- First gear on a robot's waist motor. Datum: the gear case's floor, z 0, with the motor above.
- Motor shaft: Ø14, from its end at z 32 up to the motor's face at z 62. Key 5 × 5 × 20, starting 3 from the end. M5 hole in the end, 12.5 deep.
- Mating wheel: module 0.8, 61 teeth, shift −0.3, 20°, at z 9 to 16. Centre distance 31.6, ratio 18:61.
- The motor goes in with the pinion already on it, through a Ø26 bore between z 28 and 58.5.
- Torque 1.27 N m continuous, 2 N m peak, reversing, at up to 4,030 rpm. Runs in grease.
- Yearly need: 600.

The ratio fixes 18 teeth, and their root is only Ø12.9. A Ø14 shaft can't go through that, so the teeth stand beyond the shaft's end and a socket grips the shaft.

The socket is Ø24, which leaves 1 mm all round in the Ø26 bore. An M5 screw through the middle draws its 4 mm floor onto the shaft's end. The keyway has 0.08 mm of side play, filled with retaining compound.

The teeth are 8 mm wide, to cover the wheel's 7. Behind them the neck is Ø12.5, below the root, so the hob can run out. A Ø19.5 relief at the socket's floor does the same for the broach and the grinding wheel.

The steel is 16MnCr5, case-hardened for the reversing load. Only the socket is ground afterwards.

The model, in build123d:

```python
"""Waist pinion."""

import math
from dataclasses import dataclass
from functools import cache
from build123d import *

LEAD_IN = 0.5
CLEARANCE = {3: 3.4, 4: 4.5, 5: 5.5, 6: 6.6, 8: 9, 10: 11, 12: 13}
KEY_PLAY = 0.08  # in the keyways of the motors' pinions, where retaining compound fills it


@dataclass(frozen=True)
class Gear:
    module: float
    teeth: int
    shift: float = 0
    backlash: float = 0.075  # room for what the quench distorts; the tandem motors take it up

    @property
    def pitch(self):
        return self.module * self.teeth / 2

    @property
    def tip(self):
        return self.pitch + self.module * (1 + self.shift)


MOTOR_PINION = Gear(0.8, 18, 0.3)
CASE_DEPTH = 27
GEAR_PLATE = 10
MOTOR_FACE = CASE_DEPTH + GEAR_PLATE
MOTOR_PINION_WIDTH = 8
MOTOR_PINION_AT = 8.5
SERVO_SHAFT = 14
SERVO_SHAFT_LENGTH = 30
SERVO_SCREW = 5
SERVO_KEY = (20, 5, 3)
SERVO_KEY_IN_HUB = 2.3
PINION_SOCKET, PINION_FLOOR, PINION_RELIEF, PINION_NECK, PINION_FILLET, PINION_CHAMFER = (24, 20), 4, (19.5, 3), 12.5, 1.5, 3  # socket and relief: diameter and length
ADAPTER = 25


def polar(radius, angle, about=(0, 0)):
    return (about[0] + radius * math.cos(math.radians(angle)), about[1] + radius * math.sin(math.radians(angle)))


def section(*corners, plane=Plane.XZ):
    """A half section through (radius, height) corners. A third number chamfers the corner, or rounds it if negative."""
    points, rounds = [], []
    for before, here, after in zip(corners[-1:] + corners[:-1], corners, corners[1:] + corners[:1]):
        spot, size = Vector(here[:2]), here[2] if len(here) > 2 else 0
        if size > 0:
            points += [spot + (Vector(other[:2]) - spot).normalized() * size for other in (before, after)]
        else:
            points.append(spot)
            rounds += [(spot, -size)] * (size < 0)
    with BuildSketch(plane) as half:
        with BuildLine():
            Polyline(*points, close=True)
        make_face()
        for spot, radius in rounds:
            fillet(half.vertices().sort_by_distance(spot)[0], radius)
    return half.sketch


def above(z):
    return Plane.XY.offset(z)


def involute(angle):
    return math.tan(angle) - angle


@cache
def spur_outline(gear):
    """Involute teeth of 20 degrees with rounded roots; the first points along +x."""
    pressure, m = math.radians(20), gear.module
    base, root = gear.pitch * math.cos(pressure), gear.pitch - m * (1.25 - gear.shift)
    thickness = m * (math.pi / 2 + 2 * gear.shift * math.tan(pressure)) - gear.backlash
    half = lambda r: math.degrees(thickness / 2 / gear.pitch + involute(pressure) - involute(math.acos(min(base / r, 1))))
    start, step = max(base + 0.02 * m, root + 0.28 * m), 360 / gear.teeth
    radii = [start + (gear.tip - start) * share for share in (0, 0.12, 0.35, 0.65, 1)]
    edges = []
    for k in range(gear.teeth):
        rising, falling = ([Vector(polar(r, k * step + side * half(r))) for r in radii] for side in (-1, 1))
        edges += [Edge.make_spline(rising), Edge.make_three_point_arc(rising[-1], polar(gear.tip, k * step), falling[-1]), Edge.make_spline(falling[::-1]),
                  Edge.make_three_point_arc(falling[0], polar(root, (k + 0.5) * step), polar(start, (k + 1) * step - half(start)))]
    return Face(Wire(edges))


def tooth_gaps(gear, low):
    """What the hob takes from a blank, on the plane at low."""
    with BuildSketch(above(low)) as gaps:
        Circle(gear.tip + 1)
        add(spur_outline(gear), mode=Mode.SUBTRACT)
    return gaps.sketch


def keyway(width, reach, low):
    with BuildSketch(above(low)) as way:
        Rectangle(reach, width, align=(Align.MIN, Align.CENTER))
    return way.sketch


MOTOR_PINION_BAND = (MOTOR_PINION_AT, MOTOR_PINION_AT + MOTOR_PINION_WIDTH)
SERVO_SHAFT_END = MOTOR_FACE + ADAPTER - SERVO_SHAFT_LENGTH  # it bears on the floor of the pinion's socket
PINION_SHOULDER, PINION_BORE = SERVO_SHAFT_END - PINION_FLOOR, (SERVO_SHAFT_END + PINION_RELIEF[1], SERVO_SHAFT_END + PINION_SOCKET[1])
SERVO_KEYWAY = (SERVO_KEY[1] + KEY_PLAY, SERVO_SHAFT / 2 + SERVO_KEY_IN_HUB)


def waist_pinion_section():
    """The hob runs out over the neck and the socket's chamfer; the keyway's broach and the grinding wheel run out into the relief."""
    way, neck, hub, bore, relief = (d / 2 for d in (CLEARANCE[SERVO_SCREW], PINION_NECK, PINION_SOCKET[0], SERVO_SHAFT, PINION_RELIEF[0]))
    (low, high), (start, mouth) = MOTOR_PINION_BAND, PINION_BORE
    return section((way, low, 0.3), (MOTOR_PINION.tip, low), (MOTOR_PINION.tip, high), (neck, high), (neck, PINION_SHOULDER, -PINION_FILLET), (hub, PINION_SHOULDER, PINION_CHAMFER), (hub, mouth, LEAD_IN),
                   (bore, mouth, LEAD_IN), (bore, start), (relief, start), (relief, SERVO_SHAFT_END), (way, SERVO_SHAFT_END))


with BuildPart() as piece:
    revolve(waist_pinion_section())
    extrude(tooth_gaps(MOTOR_PINION, MOTOR_PINION_AT), MOTOR_PINION_WIDTH, mode=Mode.SUBTRACT)
    extrude(keyway(*SERVO_KEYWAY, PINION_BORE[0]), PINION_SOCKET[1], mode=Mode.SUBTRACT)

result = piece.part
```
